Two small servo motors drive a robot's wrist by toothed belts. Each needs a plate that holds it on the outside of an aluminium wall and lets its belt be tensioned. That makes 800 plates a year.

Datum is the motor's axis. The motor goes in through a window from outside, and its 40 mm square flange lies level with the wall's outer face. It has a spigot 30 mm wide and 2.5 mm high, and M4 threads at 45° on a 46 mm circle. The wall has two M4 threads, 34 mm to the left and right of the axis. The belt pulls within 9° of that line, with up to 130 N.

The motor must be able to move 3 mm each way along the line. On the side away from the belt, the end wall of the belt's case stands 45.4 mm from the axis in its middle position. The other motor's axis lies 44 mm above or below. One motor's belt runs from 6.5 mm outside the wall, the other's from 19.5 mm. The space is closed and dry.

Everything has to fit under a belt that starts 6.5 mm from the wall. A 3 mm steel plate with M4 button heads of 2.2 mm comes to 5.2 mm, so the belt clears the heads.

The same 3 mm also covers the motor's 2.5 mm spigot, which sits with a little play in a 30.3 mm hole. Two M4 screws, diagonally opposite, hold the motor against the belt's pull.

For tensioning, two slots at ±34 mm are each drawn out by 6 mm along the line of the wall's threads. The fitter slides motor and plate together, then tightens two screws.

The plate is 83 mm long, which leaves 2.25 mm of metal beyond each slot. Slid back by the full 3 mm, its end reaches 41.5 + 3 = 44.5 mm and clears the case's end wall by 0.9 mm. A plate of 86 mm would reach 46 mm and run 0.6 mm into the wall. It is 42 mm high. With the motors 44 mm apart, two such plates lie side by side with 2 mm between them.

It is cut by laser from S235 and zinc-plated. One shape serves both motors.

The model, in build123d:

```python
"""Motor plate."""

import math
from collections import namedtuple
from build123d import *

CLEARANCE = {3: 3.4, 4: 4.5, 5: 5.5, 6: 6.6, 8: 9, 10: 11, 12: 14, 16: 18}


def polar(r, angle, centre=(0, 0)):
    return centre[0] + r * math.cos(math.radians(angle)), centre[1] + r * math.sin(math.radians(angle))


def circle_of(d, count, start=0, centre=(0, 0)):
    return [polar(d / 2, start + k * 360 / count, centre) for k in range(count)]


Motor = namedtuple("Motor", "name torque frame spigot spigot_h pcd screw flange stator brake cap cap_w shaft shaft_l key end_screw plug grams")
MOTOR_40 = Motor("100 W, frame 40", 0.32, 40, 30, 2.5, 46, 4, 8, 52, 30, 24, 40, 8, 25, 3, 0, (9, 4), (330, 110, 110, 50))
MOTOR_PLATE, MOTOR_PLATE_SLOTS, SLOT_PLAY = (77, 42, 3), 34, 6  # with the play 83 long, to clear the belt case's end wall when slid back

with BuildPart() as plate:
    with BuildSketch():
        RectangleRounded(MOTOR_PLATE[0] + SLOT_PLAY, MOTOR_PLATE[1], 2)
        Circle(MOTOR_40.spigot / 2 + 0.15, mode=Mode.SUBTRACT)
        with Locations(*circle_of(MOTOR_40.pcd, 2, 45)):
            Circle(CLEARANCE[4] / 2, mode=Mode.SUBTRACT)
        with Locations(*circle_of(2 * MOTOR_PLATE_SLOTS, 2)):
            SlotCenterToCenter(SLOT_PLAY, CLEARANCE[4], mode=Mode.SUBTRACT)
    extrude(amount=MOTOR_PLATE[2])

result = plate.part
```
